- Covers a robot's right wheel and lifts off for service. One a robot, 150 a year.
- Datum: x forward from the axle, z from the floor, y from the middle; mm. Neighbours' laps follow a 45 degree plane rising inward from y -190, z 157; u is the distance up it.
- Wheel: axis z 89, y -139 to -169, radius 89, rounded to 78 at its edges.
- Skirts' returns at y -188.5: M3 at x 88, z 90; x -123.5, z 71.5 and 131. Laps: M3 at x 102.5, u 16.5; x -153.5, u 60.
- Edges to meet: the front skirt's upright corner facet, from x 99, y -190 to x 130, y -158.5; the rear cover, which meets the 45 degree plane on a line from x -131, u 0 to x -190, u 118.8; the skirts' lower edge, z 62.5.
- Lid, 2 thick: M3 at x -168, -57, y -100.5, through a 2 mm rail under z 239; two more on its 16.6 degree slope, 102.5 and 168.5 from x -45, y -128, -147.5.
- Sensor window 7.5 x 29 upright at x 88, z 130.
- Handle: M4 at x -170, -43, u 107; pull 137 N.
- Motion sensor: dome 23.5 at x 59, u 47.5; M2 screws 49.5 apart, falling 24 degrees forward.
- Warm air must escape.

Side wall and shoulder are one 1.5 mm 5052 sheet, laser cut, folded and powder coated, so no seam runs over the wheel. The fold at z 157 lets the shoulder clear the rounded tyre by 3.4 mm.

Along the top, two short tabs reach under the rail and one long lap lies under the lid's slope. All three have holes for pressed-in nuts, so the lid's screws draw the panel up from outside. The other five screws pass through 5.4 x 3.8 mm slots, which take up scatter in the folds.

The front edge steps back from x 97 to x 82.5 above z 110, just behind the sensor's window. Four vents let warm air out. They are 5 mm wide, too narrow for a finger, and shorten from 138 to 63 mm up the shoulder. A second pair of handle holes lies lower down, and a 20 x 12 mm port takes an optional sensor.

The part in build123d (millimetres):

```python
"""Right panel."""

import math
from build123d import *

SKIN = 1.5  # shell, deck and light brackets; a fold's inside radius is one thickness
PLATE = 2  # tray, battery covers, castor bracket, struts and handles
LID = PLATE  # the lid carries the payload
SEAM = 0.4  # gap where two panels meet
CLEAR = {2: 2.4, 3: 3.4, 4: 4.5, 5: 5.5}  # clearance hole for each screw size
CLINCH = {3: (4.2, 6.3, 1.5), 4: (5.4, 7.9, 2), 6: (8.7, 11, 4)}  # self-clinching nut: hole, body, height
SCREW_SLOT = (5.4, 3.8)
PANEL_PLAY = 0.25  # round a fitting in a coated panel
TAB_DEPTH = 15
HALF_WIDTH = 190
SKIRT_LOW, SIDE_TOP, LID_Z = 62.5, 157, 241
SHOULDER_LEAN = 45
LID_REAR_X, LID_BEND_X = -190, -45
FRONT_X = 153
FRONT_TOP = 182
CHEEK_X, CHEEK_HALF = 130, 158.5  # between the two corner facets of the front skirt
SIDE_FRONT_X, SIDE_REAR_X = 99, -131
FLANK_X, FLANK_HALF = -262, 126
REAR_X, REAR_HALF = -275, 100  # rear face
SIDE_NOTCH, NOTCH_CORNER = [(97, 100), (82.5, 110)], 6  # the side panel steps back round its ranger
SIDE_SCREWS = {"front": [(88, 90)], "rear": [(-123.5, 71.5), (-123.5, 131)]}
SHOULDER_SCREWS = {"front": (102.5, 16.5), "rear": (-153.5, 60)}  # on the shoulder: x, distance up from its fold
VENT_WIDTH, VENT_COUNT, VENT_LOW, VENT_PITCH = 5, 4, 20, 14
VENT_REAR, VENT_REAR_STEP, VENT_FRONT, VENT_FRONT_STEP = -110, -6.8, 22.5, -31.7
OPTION_PORT, OPTION_SIZE = (0, 76), (20, 12)  # opening for an optional sensor
OPTION_HOLES = [(-18, 82), (18, 82), (0, 66.5)]
LOW_HANDLE_HOLES = [(-137, 51.5), (-10, 51.5)]  # second place for the handle
LID_TOP_SCREWS = [(-168, -100.5), (-57, -100.5)]
LID_SLOPE_SCREWS = [(102.5, -128), (168.5, -147.5)]
TOP_TABS = [(-183, -152), (-70, -50)]  # a side's two tabs under the strut's rail, from x to x; the seam is open between them
SLOPE_FLANGE = [(14, -110), (175, -149.5)]
HANDLE_BOLTS_X, HANDLE_BOLT_UP = (-170, -43), 107
MOTION_AT, MOTION_TURN, MOTION_DOME, MOTION_PITCH = (59, 47.5), -24, 23.5, 49.5


def meet(a, b, c):
    """The point that three planes share."""
    (p, q, r), (i, j, k) = [s.z_dir for s in (a, b, c)], [s.z_dir.dot(s.origin) for s in (a, b, c)]
    return (q.cross(r) * i + r.cross(p) * j + p.cross(q) * k) / p.dot(q.cross(r))


def on(plane, x, y, turn=0):
    """A seat at x, y of a plane."""
    way = plane.x_dir * math.cos(math.radians(turn)) + plane.y_dir * math.sin(math.radians(turn))
    return Plane(plane.from_local_coords((x, y, 0)), way, plane.z_dir)


def ears(seats, pitch):
    return [on(seat, way * pitch / 2, 0) for seat in seats for way in (-1, 1)]


def level(z):
    return Plane.XY.offset(z)


def upright(a, b):
    """The upright facet from a to b, anticlockwise seen from above; its origin is on the floor, midway."""
    a, b = Vector(a), Vector(b)
    return Plane((a + b) / 2, b - a, (b - a).cross(Vector(0, 0, 1)))


TOP = level(LID_Z)
SIDE = Plane((0, -HALF_WIDTH, 0), (1, 0, 0), (0, -1, 0))
SHOULDER = Plane((0, -HALF_WIDTH, SIDE_TOP), (1, 0, 0), Vector(0, -1, 0).rotate(Axis.X, -SHOULDER_LEAN))
SLOPE = Plane((LID_BEND_X, 0, LID_Z), (FRONT_X - LID_BEND_X, 0, FRONT_TOP - LID_Z), (LID_Z - FRONT_TOP, 0, FRONT_X - LID_BEND_X))
BACK = Plane((REAR_X, 0, SIDE_TOP), (0, -1, 0), (SIDE_TOP - LID_Z, 0, LID_REAR_X - REAR_X))
CORNER = upright((SIDE_FRONT_X, -HALF_WIDTH), (CHEEK_X, -CHEEK_HALF))
FLANK = upright((FLANK_X, -FLANK_HALF), (SIDE_REAR_X, -HALF_WIDTH))
TAIL = upright((REAR_X, -REAR_HALF), (FLANK_X, -FLANK_HALF))
HIP_CORNERS = meet(SIDE, SHOULDER, FLANK), meet(TOP, SHOULDER, BACK), meet(FLANK, TAIL, BACK)
SLOPE_IN = SLOPE.offset(-LID)
RAIL_IN = TOP.offset(-LID - PLATE)
LID_TOP_SEATS, LID_SLOPE_SEATS = [on(TOP, *p) for p in LID_TOP_SCREWS], [on(SLOPE, *p) for p in LID_SLOPE_SCREWS]
SIDE_SEATS = {end: [*(on(SIDE, *p) for p in SIDE_SCREWS[end]), on(SHOULDER, *SHOULDER_SCREWS[end])] for end in ("front", "rear")}
HANDLE_SEATS = [on(SHOULDER, x, HANDLE_BOLT_UP) for x in HANDLE_BOLTS_X]
MOTION = on(SHOULDER, *MOTION_AT, MOTION_TURN)


def wall(plane, *bounds):
    """The corners of a flat wall in a plane, which the other planes bound in turn."""
    return [meet(plane, a, b) for a, b in zip(bounds, bounds[1:] + bounds[:1])]


def drawn(plane, corners):
    return [plane.from_local_coords((x, y, 0)) for x, y in corners]


def tab(parent, plane, near, width, depth=TAB_DEPTH, corner=3):
    """A tab in a plane, folded inward from the parent wall's plane, its middle next to a point."""
    along = parent.z_dir.cross(plane.z_dir).normalized()
    inward = along.cross(plane.z_dir)
    inward *= -math.copysign(1, inward.dot(parent.z_dir))
    root, w = meet(parent, plane, Plane(near, z_dir=along)), width / 2
    return [root + along * u + inward * v for u, v in ((-w, 0), (w, 0), (w, depth - corner), (w - corner, depth), (corner - w, depth), (-w, depth - corner))]


def lap(parent, plane, ends, depth=TAB_DEPTH):
    """A tab that runs from next to one point to next to another."""
    along = parent.z_dir.cross(plane.z_dir).normalized()
    return tab(parent, plane, (ends[0] + ends[1]) / 2, abs((ends[1] - ends[0]).dot(along)), depth)


def sides(corners):
    return list(zip(corners, corners[1:] + corners[:1]))


def normal(corners):
    return sum((a.cross(b) for a, b in sides(corners)), Vector()).normalized()


def shared_edge(first, second):
    """The numbers of the edges along which two walls meet, or None."""
    for i, (a, b) in enumerate(sides(first)):
        way = (b - a).normalized()
        for j, (c, d) in enumerate(sides(second)):
            low, high = sorted((p - a).dot(way) for p in (c, d))
            if all((p - a).cross(way).length < 1e-3 for p in (c, d)) and min(high, (b - a).length) - max(low, 0) > 1:
                return i, j


def folded(out, *walls, t=SKIN):
    """One sheet, t thick behind the walls' faces. The first wall looks toward out; each further one is bent from an earlier one that it meets."""
    walls = [w if k or normal(w).dot(Vector(out)) > 0 else w[::-1] for k, w in enumerate(walls)]
    setback, bends = {}, []
    for k in range(1, len(walls)):
        parent = next(p for p in range(k) if shared_edge(walls[p], walls[k]))
        i, j = shared_edge(walls[parent], walls[k])
        (a, b), (c, d) = sides(walls[parent])[i], sides(walls[k])[j]
        if (b - a).dot(d - c) > 0:
            walls[k] = walls[k][::-1]
            i, j = shared_edge(walls[parent], walls[k])
        angle = -normal(walls[parent]).get_signed_angle(normal(walls[k]), a - b)
        radius = 2 * t if angle > 0 else t
        setback[parent, i] = setback[k, j] = radius * math.tan(math.radians(abs(angle)) / 2)
        bends.append((parent, i, k, j, angle, radius))
    flats = []
    for k, corners in enumerate(walls):
        face = Plane(corners[0], z_dir=normal(corners))
        edges = [Plane(a, z_dir=face.z_dir.cross(b - a)).offset(setback.get((k, i), 0)) for i, (a, b) in enumerate(sides(corners))]
        flats.append(wall(face, edges[-1], *edges[:-1]))
    solids = [Solid.extrude(Face(Wire.make_polygon(corners)), normal(corners) * -t) for corners in flats]
    for parent, i, k, j, angle, radius in bends:
        (a, b), n = sides(flats[parent])[i], normal(flats[parent])
        way = (b - a).normalized()
        low, high = sorted((p - a).dot(way) for p in sides(flats[k])[j])
        p, q = a + way * max(low, 0), a + way * min(high, (b - a).length)
        axis = Axis(p - n * math.copysign(radius, angle), way * math.copysign(1, angle))
        solids.append(Solid.revolve(Face(Wire.make_polygon([p, q, q - n * t, p - n * t])), abs(angle), axis))
    return solids[0].fuse(*solids[1:], tol=1e-4)


def cut_through():
    """Cuts every waiting sketch through the sheet that it lies on."""
    extrude(amount=PLATE + 0.1, both=True, mode=Mode.SUBTRACT)


def inner(seats, depth=SKIN):
    return [seat.offset(-depth) for seat in seats]


side = drawn(SIDE, [(SIDE_REAR_X, SKIRT_LOW), (SIDE_NOTCH[0][0], SKIRT_LOW), *SIDE_NOTCH, (SIDE_NOTCH[1][0], SIDE_TOP), (SIDE_REAR_X, SIDE_TOP)])
hip_edge = Plane(HIP_CORNERS[0], z_dir=SHOULDER.z_dir.cross(HIP_CORNERS[1] - HIP_CORNERS[0]))
shoulder = wall(SHOULDER, SIDE, CORNER.offset(-SEAM), SLOPE_IN, RAIL_IN, hip_edge)
laps = [*(lap(SHOULDER, RAIL_IN, [Vector(x, 0) for x in ends]) for ends in TOP_TABS), lap(SHOULDER, SLOPE_IN, drawn(SLOPE, SLOPE_FLANGE))]
with BuildPart() as panel:
    add(folded(SIDE.z_dir, side, shoulder, *laps))
    fillet([panel.edges().filter_by(Axis.Y).sort_by_distance(corner)[0] for corner in drawn(SIDE, SIDE_NOTCH)], NOTCH_CORNER)
    with BuildSketch(SHOULDER):
        for k in range(VENT_COUNT):
            rear, front = VENT_REAR + k * VENT_REAR_STEP, VENT_FRONT + k * VENT_FRONT_STEP
            with Locations(((rear + front) / 2, VENT_LOW + k * VENT_PITCH)):
                SlotCenterToCenter(front - rear, VENT_WIDTH)
        with Locations(OPTION_PORT):
            RectangleRounded(*OPTION_SIZE, 5)
        with Locations(*OPTION_HOLES):
            Circle(CLEAR[3] / 2)
    with BuildSketch(*HANDLE_SEATS, *(on(SHOULDER, *p) for p in LOW_HANDLE_HOLES)):
        Circle(CLEAR[4] / 2)
    with BuildSketch(MOTION):
        Circle(MOTION_DOME / 2 + PANEL_PLAY)
    with BuildSketch(*ears([MOTION], MOTION_PITCH)):
        Circle(CLEAR[2] / 2)
    with BuildSketch(*SIDE_SEATS["front"], *SIDE_SEATS["rear"]):
        SlotOverall(*SCREW_SLOT)
    with BuildSketch(*inner(LID_TOP_SEATS, LID + PLATE), *inner(LID_SLOPE_SEATS, LID)):
        Circle(CLINCH[3][0] / 2)
    cut_through()

result = panel.part
```
